- Job: bite into the water at the port corner of a racing boat's stern, so that it doesn't slide out in turns.
- Datum: the keel at the transom's flat, upright outer face; x to starboard, z up, in mm.
- Fixing: two M3 button-head screws, heads 5.7 across, at (-80.4, 46.2) and (-76.0, 55.6).
- The hull's bottom rises 25 degrees from the keel to a chine at (-97, 45.2). The fin works square to that bottom.
- Keep clear of a trim tab that ends 78 mm from the keel, measured along the bottom, and of an exhaust rim above z 67.
- Water passes at 13 m/s; side load about 10 N (an estimate). Boats are often run aground.
- Fresh and brackish water. 1,500 a year.

One bent sheet gives both the flange on the transom and the blade in the water. I use 1 mm stainless 304: it needs no coating, and after a grounding it can be bent straight again.

- The flange is 21 x 11 mm and turns inboard, with two 3.2 mm holes 10.4 mm apart. It ends about 9 mm short of the trim tab.
- A single 90 degree bend, 1 mm inside radius, runs along the flange's full 21 mm.
- The blade reaches about 30 mm below the bottom and 27.5 mm astern. Its front edge slopes back as it goes down, so weed and sticks slide off.
- That slope starts at the end of the bend, so the blade leaves the bend line there and needs no relief cut.
- Its lower corners are rounded, and the part is tumbled to take off the laser's burr.

The model, in FreeCAD:

```python
"""Port turn fin.

Origin: on the transom's face, at the lower end of the line where flange and bend meet; from the keel that is (-88.3, 42.6).
Here x points down, square to the hull's bottom, y inboard along the bottom, and z astern.
"""

import FreeCAD as App
import Part
from FreeCAD import Vector

M3_HOLE = 3.2
SHEET_T, SHEET_R = 1, 1
FIN_H = 21
FIN_FLANGE = 11
FIN_HOLES = [(6.6, 5.6), (17, 5.6)]
FIN_LEAF = [(FIN_H, 0), (0, 0), (-31, -7, 1), (-31, -21, 0.6), (11, -25.5, 1.5)]


def fold(angle, t, r):
    """Where a leaf lies after it is bent up along the X axis."""
    turn = App.Rotation(Vector(1, 0, 0), -angle)
    return App.Placement(Vector(0, 0, t + r), turn) * App.Placement(Vector(0, 0, -t - r), App.Rotation())


def flat(corners, t, holes=()):
    """A flat sheet from corners (x, y) or (x, y, radius), less round holes (x, y, d)."""
    points = [Vector(c[0], c[1], 0) for c in corners]
    sheet = Part.Face(Part.makePolygon(points + points[:1])).extrude(Vector(0, 0, t))
    for x, y, radius in [c for c in corners if len(c) > 2]:
        middle = Vector(x, y, t / 2)
        edges = [e for e in sheet.Edges if e.CenterOfMass.distanceToPoint(middle) < 1e-4]
        sheet = sheet.makeFillet(radius, edges)
    for x, y, d in holes:
        sheet = sheet.cut(Part.makeCylinder(d / 2, t, Vector(x, y, 0)))
    return sheet


def folded(base, leaf, span, angle, t, r):
    """Sheet with one bend along the X axis: base lies at +y, the leaf at -y, and span is where they meet."""
    x0, x1 = span
    section = Part.Face(Part.makePolygon([
        Vector(x0, 0, 0), Vector(x1, 0, 0), Vector(x1, 0, t), Vector(x0, 0, t), Vector(x0, 0, 0),
    ]))
    bend = section.revolve(Vector(0, 0, t + r), Vector(-1, 0, 0), angle)
    leaf = leaf.transformed(fold(angle, t, r).toMatrix())
    return base.multiFuse([bend, leaf]).removeSplitter()


def make_starboard_turn_fin():
    flange = flat(
        [(0, 0), (FIN_H, 0), (FIN_H, FIN_FLANGE, 2.5), (0, FIN_FLANGE, 2.5)],
        SHEET_T,
        [(x, y, M3_HOLE) for x, y in FIN_HOLES],
    )
    return folded(flange, flat(FIN_LEAF, SHEET_T), (0, FIN_H), 90, SHEET_T, SHEET_R)


fin = make_starboard_turn_fin().mirror(Vector(0, 0, 0), Vector(1, 0, 0))

result = fin
Part.show(result)
```
